The head of a toy butterfly is a hollow shell in two halves that a child closes round the neck. This is the right half, on the negative side of the seam x = 0. Datum: the middle of the body's cross shaft, y to the tail, z up.

- Seam outline shared with the left half: an oval from y = −45 to 11, z = 16 to 68.
- The left half has four sockets, 2.35 mm wide and 3.4 deep, at (y, z) = (−35, 55.5), (0, 57), (2.5, 29), (−31.5, 26).
- It also has two catch windows, 3.3 mm wide, from x = 1.4 to 3.2: below z = 27.5 at y = −14.5, and above z = 56.5 at y = −15.5.
- Neck: 9.4 mm tube at y = −14.5, top at z = 24, with a 2.75 mm cross hole at z = 21.
- Antenna foot: 12.6 × 3.6 mm at y = −15.5, above z = 60, with a 2.2 mm peg at z = 61.6 reaching x = −9.1.
- The nose's hook catches at x = −3.2, y = −38.9, z = 30.8, its barb toward the seam.
- Eyes and mouth must be easy to place stickers on.
- Volume: 100,000 a year.

Neck and antennae are trapped as the seam closes, so the pegs, pin and hooks point along x, the direction in which the mould opens. It is moulded in ABS with a 2 mm wall, domed out to 25.5 mm.

Four pegs of 2.2 mm reach 3.2 mm into the sockets and line up the seam. Two hooks, over the neck and under the antennae, catch 1.4 mm beyond it. A web behind each carries it from the wall.

A 2.6 mm pin enters the neck's cross hole and stops at x = −3.4, inside the tube's wall. It keeps the head from lifting or turning. A post with a 2.3 mm hole takes the antenna's peg, and a slot with 0.1 mm of room takes its foot. The nose's hook passes through a window and grips a rib behind the face, which helps to hold the halves together. Eye and mouth outlines are sunk 0.6 mm to guide the stickers.

The model, in build123d:

```python
"""Right head half."""

import functools
import math
from build123d import *

ON_BASE = (Align.CENTER, Align.CENTER, Align.MIN)
DRAFT = 0.8  # on ribs and posts
PLAY = 0.2  # behind and beyond the hooks, and at the sockets' ends
PIN_PLAY = 0.15  # on diameter, round the pegs in their sockets
SEAM = 0.1  # round the antennae's foot
LEAD_IN = 0.3
PEG_D, PEG_L, POST_D = 2.2, 3.2, 4.2  # the pegs that locate head and antennae
HOOK_T, HOOK_W, HOOK_BARB, HOOK_TIP, HOOK_PLAY = 1, 3, 0.4, 1.6, 0.05  # the head's halves and the nose click on with these
HOOK_RAMP, HOOK_ROOT_R = 55, 0.5
NECK_Y = -14.5
NECK_D = 9.4
NECK_PIN_Z = 21
NECK_PIN_D = 2.6
HEAD = [(-16, 68), (-31, 65.5), (-41, 58.7), (-44.8, 46), (-45, 33), (-40.3, 22.5), (-29, 17.3), (-15, 15.9), (-0.6, 17.8), (8.4, 28), (11.3, 42), (8.4, 56), (-2, 65.8)]
HEAD_POLE, HEAD_HALF, HEAD_WALL = (-0.5, 39.5), 25.5, 2
EYE = [(-40.3, 43.5), (-36.8, 52.5), (-30, 56.3), (-22.5, 57), (-15.5, 55), (-9.5, 49.5), (-7, 41.5), (-8.8, 33.5), (-14.5, 28), (-24, 26.3), (-32, 28.8), (-37.8, 34.5)]
MOUTH = [(-50, 23.4), (-36.5, 23.4), (-37.4, 22), (-37.4, 18), (-50, 18)]
FACE_RECESS = 0.6
HEAD_PEGS = [(-35, 55.5), (0, 57), (2.5, 29), (-31.5, 26)]
HEAD_HOOK_X, HEAD_HOOK_Z, NECK_PIN_X = 1.4, (27.5, 56.5), 3.4  # where the halves catch, over the neck and under the antennae
NOSE_Z = 30.8
NOSE_HOOK, NOSE_HOOK_GRIP = (3.2, -38.9, NOSE_Z), 5.8
ANTENNA_Y = -15.5
ANTENNA_FOOT_W = 12.6
ANTENNA_FOOT_T = 3.6
ANTENNA_PIN_Z = 61.6


def pebble(plane, outline, pole, height, inset=0.0, full=2.0):
    """A dome on a closed outline, which draws in to the pole at that height, inset by so much."""
    rim = Edge.make_spline([Vector(p) for p in outline], periodic=True)
    inward = inset * math.copysign(1, Face(Wire([rim])).normal_at().Z)
    points = [rim.position_at(k / 28) + Vector(0, 0, inward).cross(rim.tangent_at(k / 28)) for k in range(28)]
    top, pole, rings = height - inset * math.copysign(1, height), Vector(pole), []
    for k in range(12):
        angle = math.radians(k * 87.5 / 11)
        rise = math.sin(angle)
        size = (1 - rise**full) ** (1 / full) * (1 - 0.02 * rise)
        ring = [pole + (p - pole) * size + Vector(0, 0, top * rise) for p in points]
        rings.append(Wire([Edge.make_spline([plane.from_local_coords(p) for p in ring], periodic=True)]))
    return Solid.make_loft(rings)


@functools.cache
def skull(side, inset=0.0):
    """The left (1) or right (-1) half of the head as one solid."""
    return pebble(Plane.YZ, HEAD, HEAD_POLE, side * HEAD_HALF, inset)


def block(x, y, z):
    """A box between the pairs x, y and z."""
    return Solid.make_box(*(abs(b - a) for a, b in (x, y, z)), Plane((min(x), min(y), min(z))))


def frustum(x, y, levels):
    """Between the pairs x and y, grown by so much at each level."""
    ends = []
    for z, grown in levels:
        x0, x1, y0, y1 = min(x) - grown, max(x) + grown, min(y) - grown, max(y) + grown
        ends.append(Wire.make_polygon([(x0, y0, z), (x1, y0, z), (x1, y1, z), (x0, y1, z)]))
    return Solid.make_loft(ends, ruled=True)


def rib(x, y, tip, root):
    """A rib, or the pocket that one leaves, between the pairs x and y at the level of its tip; it thickens toward its root."""
    return frustum(x, y, ((tip, 0), (root, abs(root - tip) * math.tan(math.radians(DRAFT)))))


def post(d, tip, root, draft=DRAFT):
    """A round post or hole of that diameter at its tip, which thickens toward its root."""
    way = Vector(root) - Vector(tip)
    plane = Plane(tip, z_dir=way)
    if not draft:
        return Solid.make_cylinder(d / 2, way.length, plane)
    return Solid.make_cone(d / 2, d / 2 + way.length * math.tan(math.radians(draft)), way.length, plane)


def peg(d, foot, tip, lead_in=0.4):
    """A straight peg with a lead-in at its tip."""
    way = Vector(tip) - Vector(foot)
    with BuildPart() as part:
        Cylinder(d / 2, way.length, align=ON_BASE)
        chamfer(part.edges().sort_by(Axis.Z)[-1], lead_in)
    return part.part.moved(Plane(foot, z_dir=way).location)


def hook_places(catch, way, barb=1):
    """A left and a right hook: z is the way in, and x points to the barb, which faces out (1) or in (-1)."""
    return [Plane((hand * catch[0], *catch[1:]), x_dir=(hand * barb, 0, 0), z_dir=way).location for hand in (1, -1)]


def hook_notch(grip, reach=1.5, across=(-HOOK_W / 2 - 0.3, HOOK_W / 2 + 0.3), root=0.0):
    """The notch behind a hook's barb, with that radius at its root. Its ramp lets a pair of hooks go at 10 to 25 N, for rebuilding."""
    run = 1 / math.tan(math.radians(HOOK_RAMP))
    outline = Face(Wire.make_polygon([(x, across[0], z) for x, z in ((0, -grip), (reach, -grip), (reach, run), (1, run), (0, 0))]))
    if root:
        outline = outline.fillet_2d(root, outline.vertices().sort_by_distance((0, across[0], -grip))[:1])
    return Solid.extrude(outline, (0, across[1] - across[0], 0))


def hook_blade(length):
    """A hook before its notch is cut."""
    lead_in = Wire.make_polygon([(x, -HOOK_W, z) for x, z in ((-0.1, HOOK_TIP), (2 * HOOK_BARB + 0.1, 2 * HOOK_BARB + 0.4 - HOOK_TIP), (2, HOOK_TIP + 1), (-0.1, HOOK_TIP + 1))])
    return rib((-HOOK_T, HOOK_BARB), (-HOOK_W / 2, HOOK_W / 2), HOOK_TIP, -length) - Solid.extrude(Face(lead_in), (0, 2 * HOOK_W, 0))


def hook_window(reach=8, grip=None):
    """The way right through for a hook, with room for it to bend, and a lead-in round the root of one with that grip."""
    x, y = (-HOOK_T - HOOK_BARB - PLAY, HOOK_PLAY), (-HOOK_W / 2 - 0.15, HOOK_W / 2 + 0.15)
    slope, tip = math.tan(math.radians(DRAFT)), HOOK_TIP + PLAY
    levels = [(tip, 0), (HOOK_ROOT_R + 0.2 - grip, 0), (-grip, HOOK_ROOT_R), (-reach, HOOK_ROOT_R)] if grip else [(tip, 0), (-reach, 0)]
    return frustum(x, y, [(z, grown - z * slope) for z, grown in levels])


NOSE_HOOKS = hook_places(NOSE_HOOK, (0, 1, 0), -1)
HEAD_HOOKS = [Plane((HEAD_HOOK_X, y, z), x_dir=(0, 0, barb), z_dir=(1, 0, 0)).location for y, z, barb in zip((NECK_Y, ANTENNA_Y), HEAD_HOOK_Z, (-1, 1))]


def bore(d, mouth, end, reach=1):
    """A straight hole with a lead-in; what cuts it stands out of the mouth by reach."""
    way, r = Vector(end) - Vector(mouth), d / 2
    with BuildPart() as hole:
        with BuildSketch(Plane.XZ):
            Polygon((0, -reach), (r + LEAD_IN, -reach), (r + LEAD_IN, 0), (r, LEAD_IN), (r, way.length), (0, way.length), align=None)
        revolve(axis=Axis.Z)
    return hole.part.moved(Plane(mouth, z_dir=way).location)


def head_notches(side):
    """For the neck, and for the antennae's foot."""
    half_w, half_t = ANTENNA_FOOT_W / 2 + SEAM, ANTENNA_FOOT_T / 2 + SEAM
    slot = rib((-ANTENNA_PIN_Z - 2.5, -75), (ANTENNA_Y - half_t, ANTENNA_Y + half_t), side * half_w, -side).rotate(Axis.Y, 90)
    return [post(NECK_D + 0.4, (0, NECK_Y, 10), (0, NECK_Y, NECK_PIN_Z - 2.3), 0), slot]


def head_latch(side):
    """On the right a hook with a web behind it, on the left the channel that it enters."""
    if side < 0:
        return hook_blade(HEAD_HALF) + rib((-5, -0.5), (-0.5, 0.5), -5.7, -HEAD_HALF)
    mouth, half = 0.15 - HEAD_HOOK_X, HOOK_W / 2 + 0.3
    return rib((0.1, 1.3), (-half - 1.1, half + 1.1), mouth, HEAD_HALF) + [rib((-3, 1), (way * half, way * (half + 1.1)), mouth, HEAD_HALF) for way in (1, -1)]


def head_catch(side, reach=2):
    """The notch of the hook, or the window in the channel."""
    return hook_notch(HEAD_HOOK_X, reach) if side < 0 else block((0, reach), (-HOOK_W / 2 - 0.15, HOOK_W / 2 + 0.15), (0, HOOK_TIP + PLAY))


def nose_window(side, reach=8):
    return NOSE_HOOKS[side < 0] * hook_window(reach, NOSE_HOOK_GRIP)


side = -1

far = side * HEAD_HALF
foot = ANTENNA_FOOT_W / 2 + SEAM
with BuildPart() as inside:  # posts for the other half, the nose, the neck and the antennae
    for y, z in HEAD_PEGS:
        add(post(POST_D if side > 0 else POST_D - 1.2, (0, y, z), (far, y, z), 1))
    add(rib((-NOSE_Z - HOOK_W + 0.2, -NOSE_Z + HOOK_W - 0.2), (-50, NOSE_HOOK[1] - HOOK_PLAY), 0, far).rotate(Axis.Y, 90))
    add(post(POST_D - 0.6, (side * (NECK_D / 2 + 0.2), NECK_Y, NECK_PIN_Z), (far, NECK_Y, NECK_PIN_Z), 1))
    add(post(POST_D, (side * foot, ANTENNA_Y, ANTENNA_PIN_Z), (far, ANTENNA_Y, ANTENNA_PIN_Z), 1))
    with Locations(*HEAD_HOOKS):
        add(head_latch(side))
    add(skull(side, HEAD_WALL - 0.5), mode=Mode.INTERSECT)
with BuildPart() as recesses:
    with BuildSketch(Plane.YZ.offset(-side)):
        with BuildLine():
            Spline(*EYE, periodic=True)
        make_face()
        Polygon(*MOUTH[::-1], align=None)
    extrude(amount=far * 1.2, dir=(1, 0, 0))
    add(skull(side, FACE_RECESS), mode=Mode.SUBTRACT)
    split(bisect_by=Plane.YZ, keep=Keep.TOP if side > 0 else Keep.BOTTOM)
with BuildPart() as half:
    add(skull(side))
    add(recesses.part, mode=Mode.SUBTRACT)
    add(skull(side, HEAD_WALL), mode=Mode.SUBTRACT)
    add(inside.part)
    with Locations(*HEAD_HOOKS):
        if side < 0:
            add(hook_blade(HEAD_HOOK_X + 1))
        add(head_catch(side), mode=Mode.SUBTRACT)
    add(head_notches(side), mode=Mode.SUBTRACT)
    add(nose_window(side), mode=Mode.SUBTRACT)
    add(peg(NECK_PIN_D, (side * (NECK_D / 2 + 1), NECK_Y, NECK_PIN_Z), (side * NECK_PIN_X, NECK_Y, NECK_PIN_Z), 0.3))
    add(post(PEG_D + 0.1, (side * (foot + PEG_L), ANTENNA_Y, ANTENNA_PIN_Z), (side * foot - side, ANTENNA_Y, ANTENNA_PIN_Z)), mode=Mode.SUBTRACT)
    for y, z in HEAD_PEGS:
        if side > 0:
            add(bore(PEG_D + PIN_PLAY, (0, y, z), (PEG_L + PLAY, y, z)), mode=Mode.SUBTRACT)
            add(post(PEG_D - 0.5, (9.5, y, z), (PEG_L, y, z), 1), mode=Mode.SUBTRACT)  # cored on, against sink
        else:
            add(peg(PEG_D, (-1, y, z), (PEG_L, y, z)))

result = half.part
```
